A plush cat's eye is a black pupil piece with a coloured ring round it. This part is the ring. Heights are from the face of the fur, on the eye's axis.

- The pupil piece has a round head 11 mm across. Its underside lies 1.2 mm above the fur, and a 5 mm post runs from there down through the fur.
- The head's dome has a radius of 8.9 mm and peaks at 4.4 mm. The ring should carry that curve on outward, so that the eye reads as one ball.
- The socket's floor is flat over 14 mm and rises to its full height at 23 mm across.
- A child or a confused owner may pull on the ring with 90 N, straight out. It must not come off while the pupil piece holds.
- The ring should look amber, with no paint that could wear off.
- Indoor use; 40,000 a year.

Amber acrylic gives the colour without paint, and at 40,000 a year it is injection moulded. The ring fills the socket's flat floor at 14 mm and follows the pupil's dome down to a 1 mm upright edge, so there is no sharp rim against the fur.

To hold against a pull, it has a floor that passes under the pupil's head. The floor is 1.2 mm thick, exactly the height at which the head sits, with a 5.2 mm hole for the post. At 90 N the shear round the head's edge is 90 / (π x 11 x 1.2) = 2.2 MPa, which is low even for a brittle plastic.

The seat for the head is 11.2 mm across, 0.1 mm clear all round. That leaves a visible ring 1.4 mm wide. Seat and hole are both open toward the front, so one stepped pin in the mould forms them.

The model, in build123d:

```python
"""Iris."""

import math
from build123d import *

EYE_D, EYE_HIGH, PUPIL_D, PUPIL_PLAY = 14, 4.4, 11, 0.2
IRIS_FLOOR = 1.2  # it lies under the pupil's head, which holds the ring down
POST_D = 5


def post(x, y, d, root, tip, draft=0.5):
    """A round boss or core pin, d across at its tip and wider toward its root."""
    frame, high = Plane((x, y, root), x_dir=(1, 0, 0), z_dir=(0, 0, tip - root)), abs(tip - root)
    return Solid.make_cone(d / 2 + high * math.tan(math.radians(draft)), d / 2, high, frame) if draft else Solid.make_cylinder(d / 2, high, frame)


def eye_dome():
    radius = (EYE_D ** 2 / 4 + (EYE_HIGH - 1) ** 2) / (2 * (EYE_HIGH - 1))
    with BuildPart() as dome:
        with Locations((0, 0, EYE_HIGH - radius)):
            Sphere(radius)
        add(post(0, 0, EYE_D, 0, EYE_HIGH + 1, 0), mode=Mode.INTERSECT)
    return dome.part


with BuildPart() as iris:
    add(eye_dome())
    add([post(0, 0, PUPIL_D + PUPIL_PLAY, IRIS_FLOOR, EYE_HIGH + 1, 0), post(0, 0, POST_D + PUPIL_PLAY, 0, IRIS_FLOOR, 0)], mode=Mode.SUBTRACT)

result = iris.part
```
